- **Purpose:** fixed hinge shaft for a robot's lifting arm, and anchor for two cylinders that tilt a mast.
- **Datum:** the middle of the shaft. Everything is symmetrical about it.
- **Supports:** two upright brackets, each 5 mm thick, with inner faces at ±219 mm and 16.2 mm holes.
- **Arm:** two bronze bushes, 16.07 mm bore and 12 mm long, centred at ±64 mm. They swing through 46°.
- **Cylinder eyes:** 16.06 mm bore, centred at ±102.4 mm.
- **Spacer rings:** 16.25 mm bore, filling the rest of the length outside the bushes.
- **Worst load:** 470 N at each bush and 235 N at each eye, taken as acting together.
- The shaft must stay captive and come out with hand tools.
- One a year, for indoor use.

The bores call for a 16 mm shaft, so the question is whether that diameter is strong enough over such a span. Between the bracket centres, the moment in the middle is 470 × 157.5 + 235 × 119.1 = 102,000 N·mm. Divided by 402 mm³, that gives 254 MPa. Ordinary 6061 aluminium would be almost at its yield. Cold-drawn C45 yields above 400 MPa, and bright bar gives the bushes a smooth running surface without further turning.

The bar is sawn, then faced to 448 mm on the lathe, level with the brackets' outer faces. Each end has an M10 thread 21 mm deep. A bolt and a washer wider than the bracket's hole keep the shaft captive. The thread leaves a 3 mm wall, at the ends where bending is least. Chamfers of 0.5 mm lead the shaft through the bushes and rings.

The model, in build123d:

```python
"""Pivot shaft, along z from one end at z = 0; its middle, the brief's datum, is at z = 224."""

from build123d import *

Z = Vector(0, 0, 1)
UP = (Align.CENTER, Align.CENTER, Align.MIN)
DOWN = (Align.CENTER, Align.CENTER, Align.MAX)
PITCH = {3: 0.5, 4: 0.7, 5: 0.8, 6: 1, 8: 1.25, 10: 1.5, 16: 1.5}  # thread pitches; M16 is the fine one
PIVOT_D = 16
BRACKET_Y = 219
BRACKET_T = 5


def on(origin, up, along=None):
    """A place whose z axis points along up."""
    return Plane(origin, x_dir=along, z_dir=up).location


def rod(d, start, end, mode=Mode.ADD):
    """A round feature on the z axis."""
    with Locations((0, 0, start)):
        Cylinder(d / 2, end - start, align=UP, mode=mode)


def drilled(d, depth, places):
    with Locations(*places):
        Cylinder(d / 2, depth, align=DOWN, mode=Mode.SUBTRACT)


def tapped(d, depth, places):
    """Blind threads; the core hole goes three pitches deeper."""
    drilled(d, depth, places)
    drilled(d - PITCH[d], depth + 3 * PITCH[d], places)


def both_ends(length):
    return [on((0, 0, 0), -Z), on((0, 0, length), Z)]


with BuildPart() as shaft:
    rod(PIVOT_D, 0, 2 * (BRACKET_Y + BRACKET_T))
    chamfer(shaft.edges().filter_by(GeomType.CIRCLE), 0.5)
    tapped(10, 21, both_ends(2 * (BRACKET_Y + BRACKET_T)))

result = shaft.part
```
